- Needed: the stiff body of the fixed barrier between the two air chambers of a swing drive, 5,000 a year.
- Datum: middle of the chamber, z rearward, angles from the top.
- Chamber: 21 bore, end walls at z ±7. A 10 mm hub turns in the middle. The housing parts at z 2, where both mouths of the bore widen by 0.3 a side over 1 mm.
- Each end wall has two curved slots: radius 8.25, ±47°, 16° between end centres, 2.2 wide, 1.6 deep, with a 0.2 chamfer at the mouth.
- Air enters through 1.5 mm holes in the bore at ±20°, z 6, and must reach the vane on its own side.
- The vane, 5.4 thick, stops at ±90° against soft cushions on this part, centred at radius 7, with 1.5 N m.
- A soft seal is moulded on: a 3 mm wide frame at the top, needing 1 mm of depth to bore and end walls, and lips on the hub.
- End positions must repeat without play. 8 bar, 0 to 60 °C.

The core is an arch from radius 6.8 to 9.5, moulded in glass-filled nylon. It stays 1 mm off the bore, so air runs behind it to each flank. Pockets between 13 and 28 degrees open the way under the inlets.

The landing blow is 1,465 / 7 = 209 N. Two curved tenons at each end take it round the axis. They are 2.1 wide with ribs of 2.28, which crush in the 2.2 slots and leave no play. A shoe behind each flank, 40 to 64 degrees from the top, carries the outward part into the bore. It is only 2 wide, so 12 of the chamber's 14 mm stay open for air.

The core is 13.6 long. Two pads at each end, 0.2 high, fill the gap to the walls and centre it, so the seal is squeezed alike at both ends. Under the seal it is cut back to z ±6, which gives the frame its 1 mm.

The model, in CadQuery:

```python
"""Divider core."""

import math
import cadquery as cq

LEAD_IN = 0.3  # chamfer on the tips of the tenons
BORE_D = 21
CHAMBER_L = 14
END_PLAY = 0.2  # between the rigid cores and the end walls
CORE_L = CHAMBER_L - 2 * END_PLAY
SKIN = 0.7
DRAFT = 0.6
CORNER_R = 0.5  # of the moulded cores
BACK_GAP = 1.1
HUB_D = 10
FRAME_W = 3  # the divider's seal
BED_L, BED_R = 12, 9.5  # the core under the bead
FLANK_Y = 3.3  # under the cushions
STRAP_R = HUB_D / 2 + BACK_GAP
ARCH_R = STRAP_R + SKIN
ARCH_WALL = 1.5
POCKET_FROM, POCKET_TO = 13, 28  # air pockets under the ports, degrees from the top
SLOT_R, SLOT_ANGLE, SLOT_ARC = 8.25, 47, 16  # curved slots in the end walls take the divider's tenons
SLOT_W, SLOT_DEPTH = 2.2, 1.6
TENON_PLAY = 0.1  # between the ribs
RIB_W, RIB_CRUSH = 1, 0.08  # a crush rib at each end and each side of a tenon, this much over the slot's size, leaves the divider no play
PAD_D = 1.2  # two crush pads at each end stop the divider on the end walls, so that its bead is squeezed alike on both
SHOE_W, SHOE_FROM, SHOE_TO = 2, 40, 64  # a shoe behind each flank carries the vane's blow into the bore; degrees from the top


def polar(radius, from_top):
    """A point so many degrees from +Y, toward +X."""
    return radius * math.sin(math.radians(from_top)), radius * math.cos(math.radians(from_top))


def tenon_outline(width, arc=SLOT_ARC):
    """The curved slot or tenon at the +X side of one end of the divider."""
    inner_r, outer_r = SLOT_R - width / 2, SLOT_R + width / 2
    start, end = SLOT_ANGLE - arc / 2, SLOT_ANGLE + arc / 2

    def tip(angle, side):
        (x, y), (dx, dy) = polar(SLOT_R, angle), polar(width / 2, angle + side * 90)
        return x + dx, y + dy

    return (
        cq.Workplane("XY", origin=(0, 0, CORE_L / 2))
        .moveTo(*polar(outer_r, start))
        .threePointArc(polar(outer_r, SLOT_ANGLE), polar(outer_r, end))
        .threePointArc(tip(end, 1), polar(inner_r, end))
        .threePointArc(polar(inner_r, SLOT_ANGLE), polar(inner_r, start))
        .threePointArc(tip(start, -1), polar(outer_r, start))
        .close()
    )


def sector(inner_r, outer_r, start, end):
    """The part of a ring between two angles from the top."""
    middle = (start + end) / 2
    return (
        cq.Workplane("XY")
        .moveTo(*polar(inner_r, start))
        .lineTo(*polar(outer_r, start))
        .threePointArc(polar(outer_r, middle), polar(outer_r, end))
        .lineTo(*polar(inner_r, end))
        .threePointArc(polar(inner_r, middle), polar(inner_r, start))
        .close()
    )


outline = (
    cq.Sketch()
    .circle(BED_R)
    .circle(ARCH_R, mode="s")
    .push([(0, FLANK_Y + BORE_D / 2)])
    .rect(BORE_D, BORE_D, mode="i")
    .reset()
    .face(sector(ARCH_R + ARCH_WALL, BORE_D, POCKET_FROM, POCKET_TO).val(), mode="s")
    .face(sector(ARCH_R + ARCH_WALL, BORE_D, -POCKET_TO, -POCKET_FROM).val(), mode="s")
    .reset()
    .vertices()
    .fillet(CORNER_R)
    .reset()
)
core = cq.Workplane("XY").placeSketch(outline).extrude(CORE_L / 2, taper=DRAFT)

# bed for the seal
bed = (
    cq.Workplane("XY", origin=(0, 0, BED_L / 2 + FRAME_W / 2))
    .box(FRAME_W, 2 * BORE_D, FRAME_W)
    .edges("|Y")
    .fillet(CORNER_R)
)
core = core.cut(bed)

tenon = tenon_outline(SLOT_W - TENON_PLAY).extrude(SLOT_DEPTH).faces(">Z").edges().chamfer(LEAD_IN)

# the slots' chamfers lead the ribs in
rib_h = SLOT_DEPTH - LEAD_IN
ribs = (
    cq.Workplane("XY", origin=(*polar(SLOT_R, SLOT_ANGLE), CORE_L / 2))
    .transformed(rotate=(0, 0, -SLOT_ANGLE))
    .rect(RIB_W, 2 * SLOT_W)
    .extrude(rib_h)
    .union(tenon_outline(RIB_W, 2 * SLOT_ARC).extrude(rib_h))
    .intersect(tenon_outline(SLOT_W + RIB_CRUSH).extrude(rib_h))
)

# stop pads
pad = (
    cq.Workplane("XY", origin=(0, 0, CORE_L / 2))
    .moveTo(*polar(ARCH_R + ARCH_WALL / 2, (POCKET_FROM + POCKET_TO) / 2))
    .circle(PAD_D / 2)
    .extrude(END_PLAY)
)

# the bore's mouth leads them in, and the air passes on both sides of them
shoe = (
    sector(SLOT_R, BORE_D / 2, SHOE_FROM, SHOE_TO)
    .extrude(SHOE_W / 2)
    .edges("|Z")
    .fillet(CORNER_R)
)

for feature in (tenon, ribs, pad, shoe):
    core = core.union(feature).union(feature.mirror("YZ"))

result = core.mirror("XY", union=True)
```
